Each breaker has four terminals, so 8,000,000 of these wire clamps are needed a year. The clamp surrounds a fixed brass tongue, 4.8 mm wide and 1.5 mm thick, and is drawn 5 mm forward by an M4 x 0.7 screw that turns in place with its tip on the tongue's front. It squeezes wires of 1 to 10 mm², or a comb pin of 5 x 1.5 mm, against the tongue's back; 1.2 N m on the screw may give 2 kN. Wires enter along the tongue through a 5.2 mm square mouth directly behind it, and none may slip in behind a closed clamp. The pocket is 7.3 mm wide and reaches 9.4 mm in front of the tongue's back face and 6.25 mm behind it. Along the wire it runs from 3.75 mm outside the screw's axis to 4.6 mm inside. At its outer end a slot, 4.5 x 1.5 mm, continues 3.5 mm further back.

The thread shapes this part. A single 1 mm wall holds 1.4 turns of M4, so I fold the strip into a box whose front is doubled and tap both flaps together. That gives 2 mm of thread: 2,000/(π × 3.2 × 2 × 0.8) = 124 MPa in shear, half of what one wall would bear. Soft DC01 may yield below that. Bending asks more: a thin wire presses on the middle of the floor, which is 5.1 mm between the walls and 6.55 mm long at its full width. To hold 2 kN there the steel needs 2,000 × 5.1/(8 × 6.55 × 1²/4) = 779 MPa, and soft DC01 has 280 MPa at most. So the cage is carbonitrided 0.2 mm deep after tapping, then zinc plated and straight away baked for some hours at 200 °C, because hydrogen from the plating can crack so hard a skin under lasting load. With 1,500 MPa in that skin and 250 MPa beneath, the wall bends like steel of 1,500 × (1 - 0.6²) + 250 × 0.6² = 1,050 MPa. Each flap hangs on a different side wall, so the screw loads both sides.

Inside it is 5.1 mm wide, for the 5 mm comb pin. With 1 mm walls it measures 7.1 mm outside and slides in the 7.3 mm pocket.

A tail 4 mm wide is bent back from the floor at the mouth's end. With the cage fully forward it leaves 0.65 mm of the mouth open behind it, too little for a 1 mm² wire of 1.1 mm diameter. With the cage open, the tail rests in the slot. Stamping and folding from strip suit 8,000,000 a year.

CAD program (CadQuery, mm):

```python
"""Cage, fully open.

The origin is on the screw's axis, in the middle of the tongue's thickness: 0.75 in front of its back face.
x runs back, y across the tongue and z along the wire, out toward the mouth.
"""

import cadquery as cq

SCREW_D = 4
THICKNESS, RADIUS = 1, 0.5
CAGE = [(-1.6, -2.38), (-1.6, 3.05), (6.45, 3.05), (6.45, -3.05), (-2.75, -3.05), (-2.75, 3.55)]  # middle line; 5.1 wide inside, for a comb pin of 5 x 1.5
CAGE_SPAN = (-4.45, 3.6)  # along the wire
GUARD_END, GUARD_WIDTH = 10.35, 4  # the tail that shuts the mouth behind a raised cage


def bent_strip(path, start, end):
    """A strip along a middle line whose square bends all turn clockwise."""
    points = [cq.Vector(x, y) for x, y in path]
    legs = [(b - a).normalized() for a, b in zip(points, points[1:])]
    normals = [cq.Vector(-leg.y, leg.x) for leg in legs]
    steps = [normals[0]] + [a + b for a, b in zip(normals, normals[1:])] + [normals[-1]]
    outer = [p + s * (THICKNESS / 2) for p, s in zip(points, steps)]
    inner = [p - s * (THICKNESS / 2) for p, s in zip(points, steps)]

    def at_bends(side):
        return lambda e: any(
            abs(e.Center().x - p.x) < 1e-4 and abs(e.Center().y - p.y) < 1e-4 for p in side[1:-1]
        )

    return (
        cq.Workplane("XY", origin=(0, 0, start))
        .polyline([(p.x, p.y) for p in outer + inner[::-1]])
        .close()
        .extrude(end - start)
        .edges("|Z").filter(at_bends(outer)).fillet(RADIUS + THICKNESS)
        .edges("|Z").filter(at_bends(inner)).fillet(RADIUS)
    )


GUARD_ROOT = CAGE_SPAN[1] - THICKNESS - RADIUS

floor, end = CAGE[2][0], CAGE_SPAN[1] - THICKNESS / 2
guard = bent_strip(
    [(floor, 0), (floor, end), (GUARD_END, end)], -GUARD_WIDTH / 2, GUARD_WIDTH / 2
).rotate((0, 0, 0), (1, 0, 0), 90)

mouth_start = floor - THICKNESS / 2 - RADIUS
mouth = cq.Workplane("XY", origin=(mouth_start, 0, GUARD_ROOT)).box(
    GUARD_END - mouth_start, 10, CAGE_SPAN[1] - GUARD_ROOT, centered=(False, True, False)
)
screw_hole = cq.Workplane("YZ").circle(SCREW_D / 2).extrude(-4)

result = bent_strip(CAGE, *CAGE_SPAN).cut(mouth).union(guard).cut(screw_hole)
```
